When the seat of a lifting chair comes down, each front link lands on a rubber buffer, and something must hold that buffer above the chassis rail. The rail is steel tube 25 mm wide with 3 mm corner radii. The buffer is 25 mm across with an M6 stud 10 mm long, and its seat must lie 32.4 mm above the rail's top, on the rail's centreline. Allow 1.4 kN straight down for a user who drops into the seat. The chassis is welded and painted; 200 are needed a year.

This is a short column in compression on a frame that is welded anyway, so I turn it from S235 bar and weld it to the rail.

The rail's flat top is 25 − 2 × 3 = 19 mm wide. A 16 mm diameter stands wholly on it and leaves room for the weld. Around the M6 thread that leaves a 5 mm wall, and 1.4 kN over 173 mm² is only 8 MPa. The length is 32.4 mm, with 0.4 mm chamfers on the outer edges.

The thread runs right through, which is simpler than a blind hole and more than long enough for the stud. It is tapped before welding, because the rail then closes the hole's lower end and a tap could no longer run through. The stud uses only the top 10 mm, 22 mm above the weld, where heat does little harm; a screw in the hole keeps out spatter and paint.

CAD program (CadQuery, mm):

```python
"""Pedestal."""

from math import cos, radians, sin
import cadquery as cq


def polar(r, angle, centre=(0, 0)):
    return centre[0] + r * cos(radians(angle)), centre[1] + r * sin(radians(angle))


RAIL = (25, 40, 2)
RAIL_Z = 402
RAIL_TOP = RAIL_Z + RAIL[1] / 2
LINK_L = 460
LINK_ANGLE = 10
REACH = polar(LINK_L, LINK_ANGLE)
FOOT_A = (-282, RAIL_Z)
A_KINK, A_HALF = (77, 68), 10
A_SLOPE = (REACH[1] - A_KINK[1]) / (REACH[0] - A_KINK[0])
BUFFER_Y, BUFFER = 105, (25, 15)
BUFFER_Z = round(RAIL_Z + A_KINK[1] + A_SLOPE * (BUFFER_Y - BUFFER[0] / 2 - FOOT_A[0] - A_KINK[0]) - A_HALF - BUFFER[1], 1)

d = 16
length = BUFFER_Z - RAIL_TOP
thread = 6

sleeve = (
    cq.Workplane("XY")
    .circle(d / 2)
    .extrude(length)
    .faces("<Z or >Z")
    .chamfer(0.4)
    .faces(">Z")
    .workplane()
    .hole(thread)
)

result = sleeve
```
